A lamp head tilts on two screws, and this part, one on each screw inside the head, must end the tilt at level and at straight down, 90° apart. It is held still by the screw's square neck, 3.5 mm wide with 0.5 mm corners, between a nylon washer and a disc spring, both 10 mm across, in a space 2 mm thick. The head brings round two aluminium ribs whose tops lie 5.5 mm from the tilt axis and which reach from 5.5 to 8.5 mm to either side of it; forcing the head puts 1.25 N m on each of these parts, and 160,000 are used a year.

Two straight sides at right angles, each 5.5 mm from the axis, do the stopping: one lies flat on a rib at level, the other on a rib at straight down. The corner between them is an arc of 5.5 mm radius about the axis, so it passes the ribs during the 90° without touching.

Away from that corner the sides run out to 9.5 mm, with 1 mm corner radii, and cover the ribs' full width. With 1.25 N m at a mean 7 mm, the rib that is met takes 179 N from this washer; over 2 x 3 mm that is 30 MPa on the aluminium.

The outline never comes closer to the axis than 5.5 mm, so it backs the whole of the nylon washer and the spring. The square hole has 0.1 mm of play on the neck.

S355 strip, 2 mm thick, fills the space. Hole and outline come from one compound die, which keeps the stop angle the same from piece to piece, and zinc protects the edges.

The model, in OpenSCAD:

```openscad
// Stop washer.

$fn = 96;

KEY_PLAY = 0.1;
SQUARE = 3.5;
SQUARE_R = 0.5;
STOP_T = 2;
STOP_REACH = 9.5;
SEAT = -5.5;

module square_hole() {
    offset(r = SQUARE_R)
        offset(delta = -SQUARE_R)
            square(SQUARE + KEY_PLAY, center = true);
}

// Corners [x, y, radius] of the stop washer: one straight side meets the head's rib at level aim, the other straight down.
stop_outline = [
    [-SEAT, -SEAT, -SEAT],
    [-STOP_REACH, -SEAT, 1],
    [-STOP_REACH, 0, 1],
    [0, -STOP_REACH, 1],
    [-SEAT, -STOP_REACH, 1]
];

function xy(corner) = [corner[0], corner[1]];
function unit(v) = v / norm(v);

// Centre of the arc that rounds corner b between its neighbours a and c.
function arc_centre(a, b, c) =
    let (u = unit(xy(a) - xy(b)), v = unit(xy(c) - xy(b)))
    xy(b) + unit(u + v) * 2 * b[2] / norm(u - v);

module rounded_outline(corners) {
    n = len(corners);
    hull()
        for (i = [0 : n - 1])
            translate(arc_centre(corners[(i + n - 1) % n], corners[i], corners[(i + 1) % n]))
                circle(r = corners[i][2]);
}

module washer() {
    linear_extrude(height = STOP_T)
        difference() {
            rounded_outline(stop_outline);
            square_hole();
        }
}

washer();
```
